Two neighbouring AA cells in a toy's battery box must be joined in series at their front ends. Measure from the inner face of the box's floor toward its mouth, and sideways from the middle between the cells.

The cell axes lie 7.6 mm from the floor, at 7.9 mm either side. The right-hand cell, seen from the cells with the mouth up, shows its plus pip, 5.5 mm across at most and at least 1 mm high. The other shows its flat minus end and is pushed by a coil spring, 3.8 mm inside, which this piece must hold. The spring presses with about 6 N.

The piece lies against the box's front wall. Shoulders of the box stand 3.25 to 5.25 mm either side of the plus axis; the one toward the middle reaches 8.6 mm from the floor. They stand 2.1 mm off the wall, to keep the flat end of a reversed cell from making contact. Ribs of the cover end 11.7 mm from the floor. The floor is 1.5 mm thick, with a 3.6 x 0.8 mm slot over each axis.

Current is 0.6 A, at worst 2 A. Make 100,000 a year; damp hands will touch it.

The coil does the springing, so this piece can be a rigid plate. It is stamped from 0.5 mm DC01 steel and nickel plated against damp hands.

It has two legs, 6.2 mm wide; the plus leg fits between the shoulders. They are joined by a strap only at the mouth end, from 9.2 to 11.4 mm off the floor, which clears the middle shoulder. The strap is 2.2 x 0.5 mm over a 9.6 mm gap: 0.13 x 9.6 / 1.1 gives about 1.1 milliohm, or 2 mV at 2 A.

The plus pole is a dimple 0.9 mm high and 2.4 mm across its tip, which touches the pip. With the plate it stands 1.4 mm off the wall, 0.7 mm short of the shoulders: the pip reaches it, the flat end of a reversed cell does not. The minus pole is a drawn collar of 3.85 mm, 0.05 mm larger than the inside of the spring. Springs of this size vary by about 0.1 mm, so that alone would not grip every one: the collar is swaged outward once the end coil is on it.

Each leg ends in a 3 mm wide lug that passes its slot and is bent over behind the floor. That holds the plate without a screw or glue. The corners are rounded by 1 mm on the legs and 0.7 mm on the lugs.

The part in FreeCAD (millimetres):

```python
"""Front bridge. y = 0 is the inner face of the box's floor and the mouth lies toward -y; x = 0 is midway between the cells, which lie toward -z."""

import math
import FreeCAD as App
import Part
from FreeCAD import Vector

CELL_PITCH = 15.8
CELL_Z = 9.8
BOX_H = 18.9
BOX_FLOOR = BOX_H - 1.5
CONTACT_T, CONTACT_H, CONTACT_W, BRIDGE_STRAP, LUG_W, LUG_L = 0.5, 11.4, 6.2, 2.2, 3, 5.5
CONTACT_R, LUG_R, LUG_ROOT_R = 1, 0.7, 0.3
LUG_BEND_Y = BOX_H - BOX_FLOOR + 0.05
SPRING_D = 4.8
SPRING_WIRE = 0.5
POLE_Y, POLE_H, DIMPLE_D = CELL_Z - BOX_FLOOR, 0.9, 2.4  # on a contact: a dimple for plus, a collar for minus
COLLAR_D = SPRING_D - 2 * SPRING_WIRE + 0.05  # it is swaged into the spring's end coil
FRONT_BRIDGE = {CELL_PITCH / 2: "plus", -CELL_PITCH / 2: "minus"}


def rounded_face(corners):
    """A face in XY from its square corners (x, y, radius)."""
    points = [Vector(x, y, 0) for x, y, r in corners]
    starts, ends, arcs = [], [], []
    for i, (x, y, r) in enumerate(corners):
        corner = points[i]
        back = (points[i - 1] - corner).normalize()
        ahead = (points[(i + 1) % len(points)] - corner).normalize()
        start, end = corner + back * r, corner + ahead * r
        starts.append(start)
        ends.append(end)
        if r:
            middle = corner + (back + ahead) * (r * (1 - math.sqrt(0.5)))
            arcs.append(Part.Arc(start, middle, end).toShape())
        else:
            arcs.append(None)
    edges = []
    for i, arc in enumerate(arcs):
        if arc:
            edges.append(arc)
        edges.append(Part.LineSegment(ends[i], starts[(i + 1) % len(starts)]).toShape())
    return Part.Face(Part.Wire(edges))


def contact_outline(legs):
    """The corners (x, y, radius) of a flat contact. Each leg ends in a lug toward +y; a strap joins two legs at their other ends."""
    leg = [(CONTACT_W / 2, BRIDGE_STRAP - CONTACT_H, CONTACT_R), (CONTACT_W / 2, 0, CONTACT_R), (LUG_W / 2, 0, LUG_ROOT_R), (LUG_W / 2, LUG_L, LUG_R)]
    top = [(x + side * dx, y, r) for x in sorted(legs, reverse=True) for side in (1, -1) for dx, y, r in leg[::side]]
    return [(top[-1][0], -CONTACT_H, CONTACT_R), (top[0][0], -CONTACT_H, CONTACT_R), *top[1:-1]]


def contact_blank(legs):
    """A contact as it leaves the die; its poles stand out toward -z."""
    blank = rounded_face(contact_outline(legs)).extrude(Vector(0, 0, CONTACT_T))
    for x, pole in legs.items():
        base = Vector(x, POLE_Y, -POLE_H)
        if pole == "plus":
            boss = Part.makeCone(DIMPLE_D / 2, DIMPLE_D / 2 + POLE_H, POLE_H, base)
            hollow = boss.translated(Vector(0, 0, CONTACT_T))
        else:
            boss = Part.makeCylinder(COLLAR_D / 2, POLE_H, base)
            hollow = Part.makeCylinder((COLLAR_D - CONTACT_T) / 2, POLE_H + CONTACT_T, base)
        blank = blank.fuse(boss).cut(hollow)
    return blank


LUG_START = LUG_BEND_Y - CONTACT_T
LUG_ARC = math.pi / 2 * 1.5 * CONTACT_T
legs = FRONT_BRIDGE

tip_l = LUG_L - LUG_START - LUG_ARC
bent = contact_blank(legs)
for x in legs:
    left, right = x - LUG_W / 2, x + LUG_W / 2
    bent = bent.cut(Part.makeBox(LUG_W + 1, LUG_L, 2, Vector(left - 0.5, LUG_START, -1)))

    section = Part.Face(Part.makePolygon([
        Vector(left, LUG_START, 0),
        Vector(left, LUG_START, CONTACT_T),
        Vector(right, LUG_START, CONTACT_T),
        Vector(right, LUG_START, 0),
        Vector(left, LUG_START, 0),
    ]))
    bend = section.revolve(Vector(0, LUG_START, -CONTACT_T), Vector(-1, 0, 0), 90)

    tip = rounded_face([
        (left, -CONTACT_T - tip_l, LUG_R),
        (right, -CONTACT_T - tip_l, LUG_R),
        (right, -CONTACT_T, 0),
        (left, -CONTACT_T, 0),
    ])
    tip.rotate(Vector(0, 0, 0), Vector(1, 0, 0), 90)
    tip.translate(Vector(0, LUG_BEND_Y + CONTACT_T, 0))
    tip = tip.extrude(Vector(0, -CONTACT_T, 0))

    bent = bent.multiFuse([bend, tip])

result = bent.removeSplitter()
Part.show(result)
```
